- Pressure body of a DN150 water butterfly valve, bolted between two pipes. Datum: pipe axis crossing the vertical stem axis, midway between the faces.
- Pipe flanges: PN16, faces at ±28 mm, eight M20 on 240 mm straddling the stem. Each pipe is bolted on separately.
- Rubber liner: straddles a land of radius 83, 46 wide; its flanges reach radius 96.
- Stem bushes (bore × outside × length), lower ends at: 17 × 19 × 20 at -103.5; 20 × 23 × 30 at 84.5; 20 × 26 × 30 at 172. The stem ends at -105.5 and leaves at the top only.
- Stem retainer: 46 mm plate, underside at 202.5, two M4 on 35.
- Drive: ISO 5211 F07 at 210, four M8 on 70, spigot 54.9 × 2.5.
- Name plate: 25 × 50 mm, upright, centred at 158 on the neck, facing along the pipe; four 2 × 5 mm drive rivets on 19 × 44.
- Earth screw: M5 × 10 with a 10 mm washer, in the top flange's rim at 204, square to the pipe.
- Loads: 16 bar, tested at 24; 28 kN from the disc, shared by the lower two bushes; 119 Nm at the top.
- Wet outdoor sites. 5,000 a year.

The shape is a ring with lugs, a neck and many blends, loaded by pressure and bolts, so I sand cast it in ductile iron, machine the fits and coat it with epoxy.

Each lug is 43 mm across and 48 mm thick, tapped right through, so bolts enter from both sides. That leaves about 11 mm of iron round the thread. The parting runs through the stem axis, with 1.5° of draft on the lugs.

The three bush seats grow upwards, 19, 23 and 26 mm, with clearance bores between them. Every bush is then pressed in from above to its own shoulder, and all three seats can be reamed in line from one side. The foot stays closed with almost 10 mm of iron below the drill point, so it needs no seal.

The top flange is 86 mm across and 12 mm thick. A pocket 4.5 mm deep sinks the retainer below the F07 recess. Ribs 12 mm thick tie the neck to the upper lugs.

The model, in CadQuery:

```python
"""Body."""

import cadquery as cq
from math import cos, radians, sin, tan

BOLT_CIRCLE, LUGS, LUG_THREAD = 240, 8, 20  # EN 1092 PN16 DN150
FACE_TO_FACE = 56  # EN 558 series 20
LUG_R, LUG_W, LUG_L, LUG_FLARE = 21.5, 48, 30, 8
RING_R, FACE_R, SAND_DRAFT = 103.5, 101.5, 1.5
LUG_BREAK, RIM_BREAK = 0.5, 0.3  # chamfers at the lugs' threads, and round the raised faces and the top flange
NECK_R, COLLAR_R, RIB_W, RIB_X, WEB_TOP, FOOT_END = 20, 26, 12, 25, 131, 123
TOP, FLANGE_D, FLANGE_T = 210, 86, 12  # the rim is under the 90 of ISO 5211 F07
STUD_CIRCLE, STUD_HOLE, RECESS_D, RECESS_H = 70, 9, 55, 3  # ISO 5211 F07
BORE_R, LINER_SEAT = 83, 23  # the land that the liner straddles
POCKET_D, POCKET_H = 47, 4.5  # sinks the retainer and its screws below the recess
TOP_BORE, NECK_BORE, FOOT_BORE, SEAT_LEAD = 26, 23, 19, 0.5  # the seats of the bushes
TOP_SEAT, NECK_SEAT, FOOT_SEAT, FOOT_FLOOR = 172, 84.5, 103.5, 108  # their shoulders, from the pipe axis
NECK_CLEAR, STEM_CLEAR, FOOT_CLEAR, DRILL_POINT = 24, 21, 17.5, 0.3  # the bores beyond the shoulders
NOTCH_D, NOTCH_H = 2, 3  # marks the pipe's direction on the flange's rim
PAD_Y = 21
PLATE_Z = 158
PLATE_W = 25
PLATE_H = 50
RIVET_D = 2
RIVET_L = 5
RIVET_GRID = (19, 44)
EARTH_THREAD, EARTH_DEPTH, EARTH_SPOT = 5, 11, 11
EARTH_X, EARTH_Z = 0.5 - FLANGE_D / 2, TOP - FLANGE_T / 2
LINER_R = 75
LINER_RIM = 96
LINER_FACE = FACE_TO_FACE / 2 + 1
BUSH_L = 30
RETAINER_PITCH = 35
RETAINER_THREAD = 4
RETAINER_DEPTH = 8
POCKET_Z = TOP - RECESS_H - POCKET_H
STEM_BORES = [(STEM_CLEAR, POCKET_Z, LINER_R), (NECK_BORE, POCKET_Z, NECK_SEAT), (NECK_CLEAR, POCKET_Z, NECK_SEAT + BUSH_L + 1), (TOP_BORE, POCKET_Z, TOP_SEAT),
              (FOOT_CLEAR, -BORE_R, -FOOT_FLOOR), (FOOT_BORE, -BORE_R, -FOOT_SEAT)]


def polar(r, angle):
    return r * cos(radians(angle)), r * sin(radians(angle))


LUG_HOLES = [polar(BOLT_CIRCLE / 2, (k + 0.5) * 360 / LUGS) for k in range(LUGS)]
STUDS = [polar(STUD_CIRCLE / 2, 45 + 90 * k) for k in range(4)]
RIVETS = [(i * RIVET_GRID[0] / 2, j * RIVET_GRID[1] / 2) for i in (-1, 1) for j in (-1, 1)]
RETAINER_SCREWS = [(side * RETAINER_PITCH / 2, 0) for side in (-1, 1)]


def turned(*profile):
    """A solid of revolution about z, from (radius, z) corners."""
    return cq.Workplane("XZ").polyline(profile).close().revolve(360, (0, 0, 0), (0, 1, 0))


def body_blank():
    """The outside of the body, before any bore or hole."""
    x, y = polar(LUG_R, 90 - LUG_FLARE)
    root = y + LUG_L * tan(radians(LUG_FLARE))
    lug = (
        cq.Workplane("XY")
        .moveTo(x, -y)
        .threePointArc((LUG_R, 0), (x, y))
        .lineTo(x - LUG_L, root)
        .lineTo(x - LUG_L, -root)
        .close()
        .val()
    )

    # ribs beside the neck, sweeping into the top lugs
    lug_x, top = LUG_HOLES[1][0], TOP - FLANGE_T / 2
    side = [(lug_x, BORE_R), (lug_x, WEB_TOP), (RIB_X, WEB_TOP + 2), (RIB_X, top)]
    corners = side + [(-px, pz) for px, pz in reversed(side)]
    web_outline = (
        cq.Sketch()
        .polygon(corners + corners[:1])
        .vertices(cq.selectors.BoxSelector((-RIB_X - 1, WEB_TOP + 1, -1), (RIB_X + 1, WEB_TOP + 3, 1)))
        .fillet(10)
    )
    web = (
        cq.Workplane("XZ")
        .placeSketch(web_outline)
        .extrude(RIB_W / 2, taper=2 * SAND_DRAFT)
        .faces("<Y").edges().fillet(2)
        .mirror("XZ", union=True)
    )

    outline = (
        cq.Sketch()
        .circle(RING_R)
        .parray(BOLT_CIRCLE / 2, 180 / LUGS, 360, LUGS)
        .face(lug)
        .reset()
        .clean()
        .vertices()
        .filter(lambda v: v.Center().Length < RING_R + 1 and abs(v.Center().y) > 1)
        .fillet(7)
    )
    body = (
        cq.Workplane("XZ")
        .placeSketch(outline)
        .extrude(LUG_W / 2, taper=SAND_DRAFT)
        .faces("<Y").edges().fillet(2.5)
    )

    # raised face, blended into the lugs
    raised = (
        cq.Workplane("XY")
        .moveTo(FACE_R, -FACE_TO_FACE / 2)
        .radiusArc((FACE_R + 1.2, -LUG_W / 2), 8)
        .lineTo(RING_R - 0.2, 0)
        .lineTo(0, 0)
        .lineTo(0, -FACE_TO_FACE / 2)
        .close()
        .revolve(360, (0, 0, 0), (0, 1, 0))
    )

    # name plate pad, and the rib from it down to the foot
    pad_outline = (
        cq.Sketch()
        .push([(0, PLATE_Z)])
        .rect(PLATE_W + 2, PLATE_H + 2)
        .reset()
        .vertices()
        .fillet(2)
        .reset()
    )
    pad = cq.Workplane("XZ").placeSketch(pad_outline).extrude(PAD_Y, taper=SAND_DRAFT)
    rib_l = PLATE_Z + FOOT_END - 6
    rib = (
        cq.Workplane("XZ")
        .center(0, PLATE_Z - rib_l / 2)
        .rect(RIB_W + 1, rib_l)
        .extrude(PAD_Y, taper=SAND_DRAFT)
    )

    under = TOP - FLANGE_T
    neck = turned((0, -FOOT_END), (NECK_R - 4, 2 - FOOT_END), (NECK_R - 1, 5 - FOOT_END), (NECK_R, 0), (NECK_R, under - 9),
                  (COLLAR_R, under - 4), (COLLAR_R, under), (FLANGE_D / 2, under), (FLANGE_D / 2, TOP), (0, TOP))
    return body.union(raised).union(pad.union(rib)).mirror("XZ", union=True).union(neck).union(web)


body = body_blank().cut(cq.Workplane("XZ").circle(BORE_R).extrude(FACE_TO_FACE / 2, both=True))
for plane in ("XZ", "ZX"):
    body = body.cut(cq.Workplane(plane).workplane(offset=LINER_SEAT).circle(LINER_RIM).extrude(LINER_FACE))

body = body.cut(cq.Workplane("XZ").pushPoints(LUG_HOLES).circle(LUG_THREAD / 2).extrude(LUG_W, both=True))
body = (
    body.edges("%CIRCLE")
    .filter(lambda e: abs(e.radius() - LUG_THREAD / 2) < 0.001 and abs(e.Center().y) > RIB_W)
    .chamfer(LUG_BREAK)
)
body = (
    body.edges("%CIRCLE")
    .filter(lambda e: round(e.radius(), 2) in (FACE_R, FLANGE_D / 2))
    .chamfer(RIM_BREAK)
)

body = (
    body.copyWorkplane(cq.Workplane("XY", origin=(0, 0, TOP)))
    .cboreHole(POCKET_D, RECESS_D, RECESS_H, TOP - POCKET_Z)
    .pushPoints([(0, -FLANGE_D / 2)])
    .hole(NOTCH_D, NOTCH_H)
    .pushPoints(STUDS)
    .hole(STUD_HOLE, FLANGE_T)
)

for d, mouth, floor in STEM_BORES:  # each step leads a bush in or stops it
    body = body.cut(turned((0, floor - d * DRILL_POINT), (d / 2, floor), (d / 2, mouth + 1), (0, mouth + 1)))
    if d in (TOP_BORE, FOOT_BORE):
        body = body.cut(turned((0, mouth - d / 2 - SEAT_LEAD), (d / 2 + SEAT_LEAD + 1, mouth + 1), (0, mouth + 1)))

body = (
    body.copyWorkplane(cq.Workplane("XY", origin=(0, 0, POCKET_Z)))
    .pushPoints(RETAINER_SCREWS)
    .hole(RETAINER_THREAD, RETAINER_DEPTH)
    .copyWorkplane(cq.Workplane("XZ", origin=(0, -PAD_Y, PLATE_Z)))
    .pushPoints(RIVETS)
    .hole(RIVET_D, RIVET_L)
)

earth = cq.Workplane(cq.Plane((EARTH_X, 0, EARTH_Z), (0, 1, 0), (-1, 0, 0)))
body = (
    body.cut(earth.circle(EARTH_SPOT / 2).extrude(2))
    .copyWorkplane(earth)
    .hole(EARTH_THREAD, EARTH_DEPTH)
)

result = body
```
